The camera of a toy quadcopter hangs under its belly in a two-part housing; please do the lower part. z = 0 is the split, on the lens's axis, and y runs to the rear.

The upper part is round, 11.5 mm in radius with a 0.75 mm wall, from y = -14.4 to 30, with a nose of 6.4 mm radius on to y = -18.4. Its two posts, at y = 3 and 23 on the middle line, end at z = 0.4 and take 1.4 mm screws from below. Between you and those posts lies a circuit board 0.8 mm thick, centred on the split, which gives off 1.5 W. It is 20.2 mm wide, runs from y = -5.8 to 26.2 and has a 1.6 mm hole at each post. The lens block, 8 × 8 × 3.6 mm, starts at y = -13, with a 6 mm barrel ahead of it. On the left, at y = 12, the upper part has a notch 6.4 mm long and 1.55 mm high for three 0.8 mm cores, which should be gripped there. Grass comes to within 22 mm of the axis. The mould has no slides. Quantity: 100,000 a year.

Two screws can close the case and hold the board at once, so I put two posts under the board's holes, ending at z = -0.4. The board is clamped between them and the upper posts. The heads sit in 3 mm wells, sunk out of the grass, with 0.9 mm of plastic under each.

The shell continues the upper part's round shape in PP, 0.75 mm thick, and ends 11.5 mm below the axis, well clear of the grass. Half a cradle supports the lens block. Three tabs, 1 mm high, stand 0.1 mm inside the upper rim and guide the halves together. The screws' holes leave 0.1 mm of play as well, but both lie well behind the lens, so alone they would let the nose stray 0.3 mm sideways; the two front tabs keep that under 0.2 mm. On the left a tongue rises into the notch to z = 0.85. It leaves a slit of 0.7 mm, so each 0.8 mm core is pinched by 0.1 mm. Three slots in the underside let air in to cool the board. Wells and vents all run along the mould's opening, so no slide is needed.

The part in build123d (millimetres):

```python
"""Camera bottom."""

import math
from build123d import *

WALL = 0.75
PLATE = 0.9
LIP_HEIGHT = 1
LIP_PLAY = 0.1
CLEAR_14 = 1.6
BOSS_14 = 3.2
WELL_14 = 3.0
RIB = 0.85
LENS_Y = -18.4
CAMERA_R = 11.5
CAMERA_FRONT = -14.4
CAMERA_REAR = 30
BARREL_R = 6.4
CAMERA_POSTS = [(0, 3), (0, 23)]
WIFI_THICKNESS = 0.8
LENS_D, SENSOR_SIDE, SENSOR_Y, SENSOR_DEPTH = 6, 8, -13, 3.6
FLEX_WIDTH, CAMERA_TABS = 6, [(9.4, -7.3), (-9.4, -7.3), (0, 28.2)]  # the sensor's flat cable; the tabs that align the halves
LEAD_Y = 12
LEAD_Z = 1.2
LEAD_PITCH = 2.8
LEAD_GRIP = 0.7


class Post(BasePartObject):
    """A round boss, pin or cored hole from the height root to the height tip, where it is d across."""

    def __init__(self, d, root, tip, draft=0.5, mode=Mode.ADD):
        plane, length = Plane((0, 0, root), (1, 0, 0), (0, 0, tip - root)), abs(tip - root)
        wide = d / 2 + length * math.tan(math.radians(draft))
        super().__init__(Solid.make_cone(wide, d / 2, length, plane) if draft else Solid.make_cylinder(d / 2, length, plane), mode=mode)


class Pad(BasePartObject):
    """A rib, block or pocket from the height root to the height tip, where it measures length x width, with corners of radius r."""

    def __init__(self, length, width, root, tip, r=0.0, draft=0.5, mode=Mode.ADD):
        more = abs(tip - root) * math.tan(math.radians(draft))
        with BuildPart() as pad:
            with BuildSketch(Plane((0, 0, root), (1, 0, 0), (0, 0, tip - root))):
                RectangleRounded(length + 2 * more, width + 2 * more, r + more) if r else Rectangle(length + 2 * more, width + 2 * more)
            extrude(amount=abs(tip - root), taper=draft)
        super().__init__(pad.part, mode=mode)


def camera_body(inset):
    with BuildPart() as body:
        with BuildSketch() as side:
            radius, barrel = CAMERA_R - inset, BARREL_R - inset
            Polygon((0, LENS_Y - 0.1 + inset), (barrel - 0.2, LENS_Y + 0.1 + inset), (barrel, CAMERA_FRONT + 0.6 * inset), (radius, CAMERA_FRONT + 2.4 + 0.6 * inset),
                    (radius, CAMERA_REAR - 0.4 - inset), (0, CAMERA_REAR - inset), align=None)
            fillet(side.vertices().group_by(Axis.X)[-1].sort_by(Axis.Y)[-1], 3.5 - inset)
            fillet(side.vertices().group_by(Axis.X)[-1].sort_by(Axis.Y)[0], 6.5 - inset)
            fillet(side.vertices().sort_by(Axis.Y)[1], 1.2 - inset)
        revolve(axis=Axis.Y)
    return body.part


def lens_opening():
    return Solid.make_cylinder(LENS_D / 2 + 0.1, SENSOR_Y - LENS_Y + 1, Plane.XZ.offset(-SENSOR_Y))


def camera_case(side):
    """What the two halves of the camera share; z = 0 on the lens."""
    with BuildPart() as case:
        add(camera_body(0))
        add(camera_body(WALL), mode=Mode.SUBTRACT)
        with BuildPart():  # the sensor's cradle and the board's posts
            with Locations((0, SENSOR_Y + SENSOR_DEPTH / 2)):
                Pad(SENSOR_SIDE + 2.1, SENSOR_DEPTH + 2.1, side * CAMERA_R, side * 1.5)
                Pad(SENSOR_SIDE + 0.05, SENSOR_DEPTH + 0.05, 0, side * CAMERA_R, mode=Mode.SUBTRACT)
                with Locations((0, SENSOR_DEPTH / 2 + 0.5)):  # open at the back, where the flat cable leaves its upper edge
                    Pad(FLEX_WIDTH + 0.6, 2, 0, side * CAMERA_R, mode=Mode.SUBTRACT)
                with Locations((0, -1)):
                    Pad(RIB, SENSOR_DEPTH - 1.2, side * CAMERA_R, side * (SENSOR_SIDE / 2 + 0.05))
            with Locations(*CAMERA_POSTS):
                Post(BOSS_14 if side > 0 else WELL_14 + 2, side * CAMERA_R, side * WIFI_THICKNESS / 2)
            add(camera_body(WALL / 2), mode=Mode.INTERSECT)
        with Locations((0, LEAD_Y)), GridLocations(3, 0, 3, 1):  # vents
            Pad(1.2, 10, side * (CAMERA_R - 3), side * (CAMERA_R + 1), draft=0, mode=Mode.SUBTRACT)
        add(lens_opening(), mode=Mode.SUBTRACT)
        split(bisect_by=Plane.XY, keep=Keep.TOP if side > 0 else Keep.BOTTOM)
    return case.part


with BuildPart() as case:
    add(camera_case(-1))
    with Locations(*CAMERA_POSTS):
        Post(WELL_14, -CAMERA_R - 1, -WIFI_THICKNESS / 2 - PLATE, mode=Mode.SUBTRACT)
        Post(CLEAR_14, -3, 0, 0, mode=Mode.SUBTRACT)
    for inset, root, tip in ((WALL / 2, -CAMERA_R, 0), (WALL + LIP_PLAY, 0, LIP_HEIGHT)):  # tabs inside the upper half's rim
        with BuildPart():
            for x, y in CAMERA_TABS:
                with Locations((x, y)):
                    Pad(*((3, RIB) if x else (RIB, 3)), root, tip)
            add(camera_body(inset), mode=Mode.INTERSECT)
    with Locations((CAMERA_R - WALL / 2, LEAD_Y)):  # the tongue that pinches the lead
        Pad(WALL - 0.04, 2 * LEAD_PITCH + 0.5, 0, LEAD_Z - LEAD_GRIP / 2, draft=0)

result = case.part
```
